A work lamp at the right front corner of a slope mower needs protection from branches. Sizes are in mm from the front cross member: x to the right of the machine's middle, y back from the member's front face, z up from its top.

- The lamp's body spans x 161 to 259, y 7 to 53, z 13 to 61, and shines forward. At least a third of its face must stay open.
- The member's top is flat, 56 deep, with a 9 mm hole for an M8 bolt at x 94, y 28. Its front edge is rounded to a radius of 7.
- A bumper lies across the member's front, with its upper edge at z -7.
- The lamp's plug and the outer side must stay within reach.
- Branches push from ahead and above; rain and mud.
- 600 a year.

Branches come from the front and above, so the lamp needs a face and a roof; the outer side can stay open for the plug. One blank of 1.52 mm DC01 gives a slotted face, a roof, a sloping inner side and a foot, with three bends.

The roof is 75 mm above the member, about 12 over the lamp, and 54 mm deep to stay on the member. The inner side slopes from x 114 at the foot to 158 at the roof, so branches slide off it. The foot takes the one M8 bolt.

One bolt alone would let the hood turn. The face therefore laps 6 mm down over the member's front, ending 1 mm above the bumper, and a push from ahead presses it home. The member's edge is rounded there, so the lap bears with its lower edge, which stands less than 0.1 mm off.

Five slots, 5.5 high at 9.6 pitch, each split in three by two upright webs, leave about 35 % of the lamp's face open. The bars between them are 4.1 mm.

Without the webs, 42 % would be open, but these bars would be too weak for branches from ahead. They would be about 100 mm long and 1.52 thick, so at a yield point of 200 N/mm2 one would give way at 8 x (200 x 4.1 x 1.52² / 4) / 100, or some 40 N at its middle. The webs are 6 mm wide. The higher slots begin further out, so the webs' middles lie at x 176 and 215: no piece of a bar is then longer than 33 mm, and each bears at least some 115 N. A web, 44 mm long, bears some 125 N by the same sum.

The part in CadQuery (millimetres):

```python
"""Right hood. x = 0 is the machine's middle, and its right side is -x here; y = 0 and z = 0 are the cross member's front and top."""

import cadquery as cq

THIN = 1.52
THIN_R = 1.6
THIN_BEND = THIN + THIN_R
CLEAR = {3: 3.4, 4: 4.5, 5: 5.5, 6: 6.6, 8: 9, 10: 11, 12: 13.5}  # ISO 273 clearance holes
HOOD_X, HOOD_H, HOOD_DEPTH, HOOD_BOLT = (78, 114, 158, 274), 75, 54, (94, 28)
HOOD_CORNER_Z, HOOD_TAPER, HOOD_LAP = 48, 24, 6
HOOD_SLOTS, HOOD_SLOT, HOOD_SLOT_PITCH, HOOD_SLOT_Z, HOOD_SLOT_MARGIN = 5, 5.5, 9.6, 11, (14, 20)
HOOD_WEB_X, HOOD_WEB = (176, 215), 6  # upright webs that keep the bars between the slots short


def bent(path, t, r):
    """The section of bent sheet: path follows one face through its sharp corners, and the metal lies on its left."""
    ways = [(cq.Vector(*b) - cq.Vector(*a)).normalized() for a, b in zip(path, path[1:])]
    far, rounds = [], []
    for point, before, after in zip(path, [ways[0], *ways], [*ways, ways[-1]]):
        turn = before.cross(after).z
        across = cq.Vector(*point) + cq.Vector(0, 0, 1).cross(before + after) * (t / (1 + before.dot(after)))
        far.append((across.x, across.y))
        if abs(turn) > 1e-6:
            rounds.append((point, r + t if turn > 0 else r))
            rounds.append((far[-1], r if turn > 0 else r + t))
    section = cq.Sketch().polygon([*path, *far[::-1], path[0]])
    for corner, radius in rounds:
        section = section.vertices(cq.selectors.NearestToPointSelector((*corner, 0))).fillet(radius).reset()
    return section


toe, heel, ridge, outer = HOOD_X
lean, fold = (ridge - heel) / HOOD_H, HOOD_H - THIN_BEND

hood = (
    cq.Workplane("XZ", origin=(0, HOOD_DEPTH, 0))
    .placeSketch(bent([(outer, HOOD_H), (ridge, HOOD_H), (heel, THIN), (toe, THIN)], THIN, THIN_R))
    .extrude(HOOD_DEPTH - THIN_R)
)
front_bend = (
    cq.Workplane("YZ", origin=(ridge + 3, 0, 0))
    .placeSketch(bent([(THIN_R + 2, HOOD_H), (-THIN, HOOD_H), (-THIN, fold - 2)], THIN, THIN_R))
    .extrude(outer - ridge - 3)
)
front = (
    cq.Workplane("XZ")
    .polyline([
        (outer, fold),
        (outer, HOOD_CORNER_Z),
        (outer - HOOD_TAPER, -HOOD_LAP),
        (heel - 2, -HOOD_LAP),
        (ridge - 2, fold - 1),
        (ridge + 3, fold - 1),
        (ridge + 3, fold),
    ])
    .close()
    .extrude(THIN)
    .edges("|Y")
    .edges(cq.selectors.NearestToPointSelector((outer, -THIN / 2, HOOD_CORNER_Z)))
    .fillet(8)
)
hood = hood.union(front_bend).union(front)

for k in range(HOOD_SLOTS):
    z = HOOD_SLOT_Z + k * HOOD_SLOT_PITCH
    start = heel + z * lean + HOOD_SLOT_MARGIN[0]
    end = outer - HOOD_TAPER * (HOOD_CORNER_Z - z) / (HOOD_CORNER_Z + HOOD_LAP) - HOOD_SLOT_MARGIN[1]
    stops = [start, *[x + e * HOOD_WEB / 2 for x in HOOD_WEB_X for e in (-1, 1)], end]
    for a, b in zip(stops[::2], stops[1::2]):
        slot = (
            cq.Workplane("XZ", origin=((a + b) / 2, 0, z))
            .rect(b - a, HOOD_SLOT)
            .extrude(THIN)
            .edges("|Y")
            .fillet(2)
        )
        hood = hood.cut(slot)

hood = hood.cut(cq.Workplane("XY").pushPoints([HOOD_BOLT]).circle(CLEAR[8] / 2).extrude(THIN))

result = hood.mirror("YZ")
```
